- Holds the two halves of a pair of hair scissors together; one half swings on it, the other keeps it from turning.
- Heights from the underside of the head:
  - 0 to 0.4 mm: nylon washer, 7 mm outside, 4.2 mm bore, in a 7.2 mm recess.
  - 0.4 to 2.3 mm: swinging half, 4 mm H7 bore.
  - 2.7 to 5.7 mm: fixed half, 3.2 mm square hole with 0.5 mm corner radii.
  - 5.7 to 6.5 mm: leaf spring with a 3.2 mm round hole.
  - From 6.66 mm: hand dial, M3 x 0.35, tapped 4 mm deep. It comes down to 6.40 mm when tightest.
- Pull up to 28 N; sideways 76 N from the swinging half.
- Oiled daily, wetted often.
- 5,000 a year.

One turned piece of 420 stainless does three jobs along its length: bearing, key and thread. It is hardened, and the journal is then ground to 3.97 mm, for 0.03 mm of nominal play in the bore.

The journal stays round to 2.3 mm, so it fills the bore without reaching the fixed half. There the square starts, milled to 3.16 mm so that it slides into its 3.2 mm hole. Its corners lie on the journal's own circle, so the square passes through the bore at assembly.

A 2.5 mm relief separates square and thread. The pull there is only 28 N / 4.9 mm² = 6 MPa. Full thread begins at 6.4 mm, exactly where the dial ends its travel. The screw is 9.96 mm long under the head, which gives 3.3 mm of thread in the dial as set and 3.6 mm when tightest, still inside the 4 mm tap.

The 6.8 mm head covers nearly all of the washer.

CAD program (OpenSCAD, mm):

```openscad
// Pivot screw.

$fn = 96;

PAD_T = 3.2;  // thickness at the pivot
JOURNAL_D = 3.97;
RECESS_DEPTH = 1.1;
WASHER_T = 0.4;
HEAD_D = 6.8;
HEAD_T = 1.5;
SQUARE = 3.16;
PIVOT_THREAD = 3;
PIVOT_RELIEF_D = 2.5;
RELIEF_W = 0.9;
CHAMFER = 0.3;
LEAD_IN = (JOURNAL_D - PIVOT_THREAD) / 2;
LEAF_T = 0.4;
LEAF_R = 2;
FOOT_ANGLE = 6;  // of the leaf spring's foot; so low that the fixed half stops the leaf before it yields
FOOT_LEG = 3.3;
PIP_R = 0.8;
PIP_H = 0.3;
TOE_Z = LEAF_R * cos(FOOT_ANGLE) - FOOT_LEG * sin(FOOT_ANGLE) - LEAF_R;  // the edge that the foot stands on
LEAF_SEAT = PAD_T - TOE_Z;
NOTCH_D = 0.75;
CLICK = PIP_R - sqrt(pow(PIP_R, 2) - pow(NOTCH_D / 2, 2));  // how far a pip enters
ENGAGED = 3.3;
DIAL_Z = LEAF_SEAT + LEAF_T + PIP_H - CLICK;  // two notches under the dial ride on the leaf spring's pips
HEAD_SEAT = PAD_T - RECESS_DEPTH + WASHER_T;
JOURNAL_L = HEAD_SEAT - 0.2;  // it fills the bore, and stays clear of the fixed half
SQUARE_END = HEAD_SEAT + PAD_T - 0.2;
SCREW_L = HEAD_SEAT + DIAL_Z + ENGAGED;

r = PIVOT_THREAD / 2;
relief = PIVOT_RELIEF_D / 2;

module screw() {
    rotate_extrude()
        polygon([
            [0, -HEAD_T], [HEAD_D / 2 - CHAMFER, -HEAD_T], [HEAD_D / 2, CHAMFER - HEAD_T], [HEAD_D / 2, 0],
            [JOURNAL_D / 2, 0], [JOURNAL_D / 2, SQUARE_END - LEAD_IN], [r, SQUARE_END],
            [relief, SQUARE_END], [relief, SQUARE_END + RELIEF_W], [r, SQUARE_END + RELIEF_W],
            [r, SCREW_L - CHAMFER], [r - CHAMFER, SCREW_L], [0, SCREW_L],
        ]);
}

module around_square() {
    translate([0, 0, JOURNAL_L])
        linear_extrude(SCREW_L)
            difference() {
                circle(d = HEAD_D);
                square(SQUARE, center = true);
            }
}

difference() {
    screw();
    around_square();
}
```
